- Upright at each corner of an aircraft's welded ground stand. It guides the fuselage as it is lowered onto the stand, and people lean on it.
- Heights are from the ground, in mm.
- It stands in a leg tube of 6061 aluminium, 28 outside and 22.2 bore, whose top is at 215, and is welded to it there. The leg is free inside down to its foot, at 5.
- The fuselage's side passes 35 from the upright's axis. Its widest line is at 530, and the upright should reach well above that.
- On two of the four, a 10 mm brace is welded on at about 600.
- Load: a push of 150 N at the top, in any direction.
- Outdoors, in rain.
- 120 a year.

Stock tube of 22 × 2 mm slides into the leg's bore with 0.1 mm around it, so the post needs only a saw cut at each end. It is 655 mm long, from 150 to 805 mm above the ground. That puts 65 mm inside the leg and 275 mm above the fuselage's widest line.

A push of 150 N at the top bends it at the leg's mouth: 150 × 0.59 m = 89 N·m on 577 mm³, or 153 MPa. 6061-T6 yields at about 240 MPa, but a weld softens it to less than the post needs here. The welded stand is therefore heat-treated as a whole, then powder-coated against the weather.

The post's side stays 24 mm from the fuselage's path. A standard ribbed plug for 22 × 2 tube closes the top.

CAD program (CadQuery, mm):

```python
"""Post, drawn from its lower end: z = 0 is 150 mm above the ground."""

import cadquery as cq

POST_D, POST_WALL, POST_TOP, POST_FOOT = 22, 2, 805, 150


def tube(d, wall, length):
    """Along z from 0."""
    return cq.Workplane("XY").circle(d / 2).circle(d / 2 - wall).extrude(length)


def make_post():
    return tube(POST_D, POST_WALL, POST_TOP - POST_FOOT)


result = make_post()
```
